A rental turntable carries its own 4 mm hex key, parked with the long leg pushed through a slot in the case wall and the short leg on a magnet outside. Behind that slot lie mains and signal wires. Design what receives the leg.

- The leg reaches 63 mm beyond the wall's inner face and is 4.6 mm over its corners.
- The slot is 7 mm wide and runs from 3.5 mm above the key's axis to 7.5 mm below it.
- Two countersunk M3 × 8 screws come through the 2 mm wall, 14 mm apart, level with the key and either side of it.
- The key must never touch a wire, and no dust may enter the case this way.
- Room round the key's axis: radius 15 near the wall, but only 12 on its face, where the bends begin. From 51 mm inward a fan frame lies 9 mm below the axis.
- Pulled out and pushed back many times a day, not always straight.
- 100 a year.

A blind tube answers both demands: the wires are shut out and so is the dust. I turn it from 6061 bar and anodise it black. A moulded sheath would be cheaper each, but not with a mould spread over 100 a year.

The bore is 5.5 mm, which leaves the key about 0.4 mm all round, so it goes in slightly askew. At 64.5 mm deep it stops 1.5 mm beyond the key's tip. The tube is 69 mm long overall, and its end stays closed by 3.5 mm.

The bore's mouth has a 90° countersink 8 mm across. The slot lets the key sit up to 1.2 mm to either side, and with a plain mouth a key more than 0.4 mm off centre would stop on the flat face round the bore. The countersink catches the key anywhere across the slot's width and leaves 1.5 mm of metal to the screws' threads; a key held low in the slot must still be lifted to the bore.

The stem is 12 mm across. It passes the fan frame with 3 mm to spare and has a 3.25 mm wall.

At the case wall it thickens to a head 22 mm across and 20 long, wide enough for two M3 threads 14 mm apart with 2.5 mm of metal outside them. They are tapped 7.5 mm deep; the screws enter 6.

The model, in build123d:

```python
"""Key holder. Blind sheath behind the wall: it keeps the hex key off the wiring and dust out of the box."""

import functools
import math
from build123d import *

HOLDER_PITCH = 14
HOLDER_HEAD, HOLDER_STEM, HOLDER_BORE = (22, 20), (12, 69), (5.5, 64.5)  # across and along
HOLDER_MOUTH = 8  # 90 degree countersink, wider than the wall's slot, that leads the key in
PITCH = {3: 0.5, 4: 0.7, 5: 0.8, 6: 1, 8: 1.25}
DRILL_POINT = 140
TAP_DEPTH = {"case": 17, "lid": 15.5, "flange": 16.5, "plate": 20, "holder": 7.5}
CUT = Mode.SUBTRACT


def polygon(points, plane=Plane.XY):
    return plane * Face(Wire.make_polygon([(u, v, 0) for u, v in points]))


def half_section(points, zero=0):
    """(radius, height) points as a face to revolve about Z."""
    return polygon([(r, z - zero) for r, z in points], Plane.XZ)


def point_length(d):
    return d / 2 / math.tan(math.radians(DRILL_POINT / 2))


def drilled_depth(d, depth):
    return depth + 2.5 * PITCH[d]


@functools.cache
def blind_hole(d, depth, core, core_depth):
    """A tapped or reamed hole with its drilling below, from z = 0 downward."""
    with BuildPart() as hole:
        revolve(half_section([(0, 0), (d / 2, 0), (d / 2, -depth), (core / 2, -depth), (core / 2, -core_depth), (0, -core_depth - point_length(core))]), Axis.Z)
    return hole.part


def tap_drill(d):
    return round(d - PITCH[d] + 0.01, 1)


def tapped(d, depth):
    return blind_hole(d, depth, tap_drill(d), drilled_depth(d, depth))


HOLDER_PROFILE = [(HOLDER_HEAD[0] / 2, 0), (HOLDER_HEAD[0] / 2, -HOLDER_HEAD[1]), (HOLDER_STEM[0] / 2, -HOLDER_HEAD[1]), (HOLDER_STEM[0] / 2, 1 - HOLDER_STEM[1]), (HOLDER_STEM[0] / 2 - 1, -HOLDER_STEM[1])]

bore, depth = HOLDER_BORE
with BuildPart() as holder:
    revolve(half_section([(HOLDER_MOUTH / 2, 0), *HOLDER_PROFILE, (0, -HOLDER_STEM[1]), (0, -depth - point_length(bore)), (bore / 2, -depth), (bore / 2, (bore - HOLDER_MOUTH) / 2)]), Axis.Z)
    with GridLocations(HOLDER_PITCH, 0, 2, 1):
        add(tapped(3, TAP_DEPTH["holder"]), mode=CUT)

result = holder.part
```
